A turning bronze nut moves this screw in and out to set the angle of a prosthetic ankle. Its lower end hangs on an 8 mm pin in a slot 12.6 mm wide, with 9.8 mm of room round the pin's centre. Two flanged bushes sit between, 10 mm outside, with flanges 15 mm across and 1 mm thick. The upper pin is 79.2 to 103.8 mm away. Measured down from it, a rubber stop faces the screw at 22.5 mm, and the nut's Tr 10 x 1.5 thread runs from 47 to 63.5 mm. A bellows with a 2.4 mm bead must seal on the screw below the nut. The user's weight pulls with up to 3.86 kN at each step. Grease, some grit, -10 to 40 °C. Annual quantity: 1,000.

The two pin distances settle the length. At 56 mm from the lower pin, the tip stops 0.7 mm short of the rubber when the actuator is shortest. When it is longest, 14.7 mm of the nut's thread is still filled.

The eye is a ball of 9 mm radius with flats 10.2 mm apart. With the bush flanges that makes 12.2 mm in the 12.6 mm slot. Its 10 mm bore takes the bushes.

The thread ends in a round relief of 2 mm radius instead of a sharp runout, since the load repeats with every step. The core there is 8 mm: 3,860 N / 50 mm² = 77 MPa. The screw is solid. A 9 mm groove, under a 12 mm collar, holds the bellows' bead.

Stainless 420 at 40 HRC resists grit and corrosion and runs well against bronze. The screw is turned, its flats and eye are milled, and the eye's bore is ground after hardening.

CAD program (CadQuery, mm):

```python
"""Lead screw. The origin is the lower pin's centre: x runs along the pin, z up toward the nut."""

from math import radians, sqrt, tan
import cadquery as cq

EYE_R = 9
EYE_W = 10.2
EYE_BORE = 10
LEAD_IN = 0.5
TR_D = 10
LEAD = 1.5
TR_DEPTH = 0.9
TR_TIP = 0.49
TR_ANGLE = 30
NECK_D = 10
BEAD_W = 2.4
SCREW_L, SCREW_COLLAR_D, SCREW_RELIEF_Z, SCREW_RELIEF_R, SCREW_GROOVE_D, SCREW_GROOVE_Z = 56, 12, 14.7, 2, 9, 9.3  # z from the lower pin


def screw_blank():
    r, core, groove, collar = TR_D / 2, TR_D / 2 - TR_DEPTH - 0.1, SCREW_GROOVE_D / 2, SCREW_COLLAR_D / 2
    neck_z = sqrt(EYE_R**2 - (NECK_D / 2) ** 2)
    relief_top = SCREW_RELIEF_Z + sqrt(SCREW_RELIEF_R**2 - (collar - r) ** 2)
    return (
        cq.Workplane("XZ")
        .moveTo(0, -EYE_R)
        .threePointArc((EYE_R, 0), (NECK_D / 2, neck_z))
        .lineTo(NECK_D / 2, SCREW_GROOVE_Z)
        .lineTo(groove, SCREW_GROOVE_Z)
        .lineTo(groove, SCREW_GROOVE_Z + BEAD_W)
        .lineTo(collar, SCREW_GROOVE_Z + BEAD_W)
        .lineTo(collar, SCREW_RELIEF_Z - SCREW_RELIEF_R)
        .threePointArc((collar - SCREW_RELIEF_R, SCREW_RELIEF_Z), (r, relief_top))
        .lineTo(r, SCREW_L - r + core)
        .lineTo(core, SCREW_L)
        .lineTo(0, SCREW_L)
        .close()
        .revolve(360, (0, 0, 0), (0, 1, 0))
    )


def cut_eye(body):
    """The two flats, and the bushes' bore with its lead-ins."""
    flats = cq.Workplane("XY").pushPoints([(side * (EYE_W / 2 + 3), 0) for side in (-1, 1)]).box(6, 20, 2 * EYE_R)
    bore = cq.Workplane("YZ").circle(EYE_BORE / 2).extrude(10, both=True)
    reach = EYE_W / 2 + 0.1
    rims = cq.selectors.BoxSelector((-reach, -reach, -reach), (reach, reach, reach), boundingbox=True)
    return body.cut(flats).cut(bore).edges("%CIRCLE").edges(rims).chamfer(LEAD_IN)


def thread_groove(root, z0, z1):
    """The turns of a trapezoidal groove from z0 past z1; its root lies at that radius, and it opens outward."""
    reach = TR_DEPTH + 0.3
    mouth = TR_TIP / 2 + reach * tan(radians(TR_ANGLE / 2))
    turn = (
        cq.Workplane("XZ")
        .polyline([(root, -TR_TIP / 2), (root + reach, -mouth), (root + reach, mouth), (root, TR_TIP / 2)])
        .close()
        .sweep(cq.Wire.makeHelix(LEAD, LEAD, root), isFrenet=True)
    )
    return [turn.translate((0, 0, z0 + k * LEAD)) for k in range(int((z1 - z0) / LEAD) + 1)]


def make_lead_screw():
    screw = cut_eye(screw_blank())
    for turn in thread_groove(TR_D / 2 - TR_DEPTH, SCREW_RELIEF_Z, SCREW_L + 1):
        screw = screw.cut(turn, clean=False)
    return screw


result = make_lead_screw()
```
